- Two robot cables, 9 mm each, pass through the middle of a turning forearm joint. A standing tube must keep them off the fast hollow shaft and close the grease room on its inner side.
- Datum: rear face of the aluminium gear case; distances run toward the forearm.
- The tube is held in the case's floor: a 24 mm bore, 12 mm deep. It goes in from the rear.
- A shaft seal, 22 × 28 × 4 mm, turns with the hollow shaft and runs on the tube from 19 to 23 mm.
- The hollow shaft has a 29 mm bore, turns at up to 2,850 rpm and ends at 86 mm. The cables must be covered past that point.
- Need: 60 a year.

The seal fixes the outside at 22 mm. Two cables side by side need 18 mm, so the bore is 19 mm and the wall 1.5 mm. C45 steel gives the seal a harder track than aluminium would. Rubbing speed is π × 0.022 × 2,850 / 60 = 3.3 m/s. Plain C45 is still too soft for that: it has about 200 HB, and a shaft seal's track should have at least 45 HRC, or the lip wears a groove and grease reaches the cables. So the track is induction-hardened to 45 HRC or more from 17 to 25 mm, then plunge-ground to Ra 0.2 to 0.8 µm. The thin wall hardens right through and may warp a little; the grinding trues the track, and the bore has 1 mm to spare for the cables.

The seat is 24.06 mm for the 24 mm bore, a press fit that keeps the tube still and grease-tight. Behind it, a collar 28 mm across and 2 mm thick stops the tube at the case's face. The seat is the larger diameter, so the seal's track isn't scraped while the tube is pushed in.

The tube ends at 89 mm, 3 mm past the hollow shaft. Around it, 3.5 mm stay free inside that shaft.

The bore is 91 mm long and is made from both ends. Its first 12 mm are 20 mm wide, so the two cuts needn't meet exactly. End corners are chamfered by 0.4 mm, except the outer one at the front. There that is too little: the seal is already in place when the tube goes in, its relaxed lip is about 21 mm wide, and an end 21.2 mm across can catch the lip and cut it. So the last 3 mm are a smooth cone from 22 down to 20.4 mm, about 15° a side, with no burr at the tip. This leaves 0.7 mm of wall at the tip before the bore's chamfer, and 0.3 mm after it.

The tip clears the relaxed lip by 0.3 mm a side, but the tube has 1 mm of play a side in the case's bore until its seat arrives. The fitter therefore greases the lip and centres the tube with a split plastic ring, 22 mm inside and 24 mm outside, which comes off before the seat goes in.

CAD program (FreeCAD, mm):

```python
"""J4 cable tube. The seal that turns with the hollow shaft runs on it."""

import FreeCAD as App
import Part
from FreeCAD import Vector

PRESS = 0.03  # added to the seat's radius, for a press fit in its bore
WAVE_25_LENGTH = 44
REGISTER = 3  # how deep a reducer's hub sits in its link


def turned(profile):
    """A profile of (radius, z) points, revolved about z."""
    points = [Vector(r, 0, z) for r, z in profile]
    face = Part.Face(Part.makePolygon(points + points[:1]))
    return face.revolve(Vector(0, 0, 0), Vector(0, 0, 1), 360)


def mouthed(bore, start, end, mouth=26):
    """A long bore, made from both ends: its mouth is a millimetre wider."""
    return [(bore / 2 + 0.5, start), (bore / 2 + 0.5, start + mouth), (bore / 2, start + mouth + 1), (bore / 2, end)]


GEAR_CASE_T = 45
J4_TUBE_D = 22  # the seal's track, z = 17 to 25, is induction-hardened to 45 HRC or more and plunge-ground to Ra 0.2 to 0.8
J4_TUBE_BORE = 19
J4_TUBE_SEAT = 24
GEAR_FLOOR = 12
J4_TUBE_END = GEAR_CASE_T - REGISTER + WAVE_25_LENGTH + 3
J4_TUBE_OUT = [(14, -2), (14, 0), (J4_TUBE_SEAT / 2 + PRESS, 0), (J4_TUBE_SEAT / 2 + PRESS, GEAR_FLOOR), (J4_TUBE_D / 2, GEAR_FLOOR), (J4_TUBE_D / 2, J4_TUBE_END)]
J4_TUBE_IN = mouthed(J4_TUBE_BORE, -2, J4_TUBE_END, GEAR_FLOOR - 2 + 2)
J4_TUBE_TIP, J4_TUBE_LEAD = 20.4, 3  # a slim cone at the front end opens the seal's lip without cutting it
J4_TUBE_CONE = [(J4_TUBE_D / 2, J4_TUBE_END - J4_TUBE_LEAD), (J4_TUBE_TIP / 2, J4_TUBE_END), (J4_TUBE_D / 2 + 1, J4_TUBE_END), (J4_TUBE_D / 2 + 1, J4_TUBE_END - J4_TUBE_LEAD)]  # what is turned off around it


def lathed(outside, inside):
    """A turned piece from its outer and inner (radius, z) points; the corners of both ends are chamfered."""
    return turned(chamfered(outside, -1) + chamfered(inside, 1)[::-1])


def chamfered(points, way, size=0.4):
    (r0, z0), (r1, z1) = points[0], points[-1]
    first = [(r0 + way * size, z0), (r0, z0 + size)]
    last = [(r1, z1 - size), (r1 + way * size, z1)]
    return first + points[1:-1] + last


result = lathed(J4_TUBE_OUT, J4_TUBE_IN).cut(turned(J4_TUBE_CONE))
Part.show(result)
```
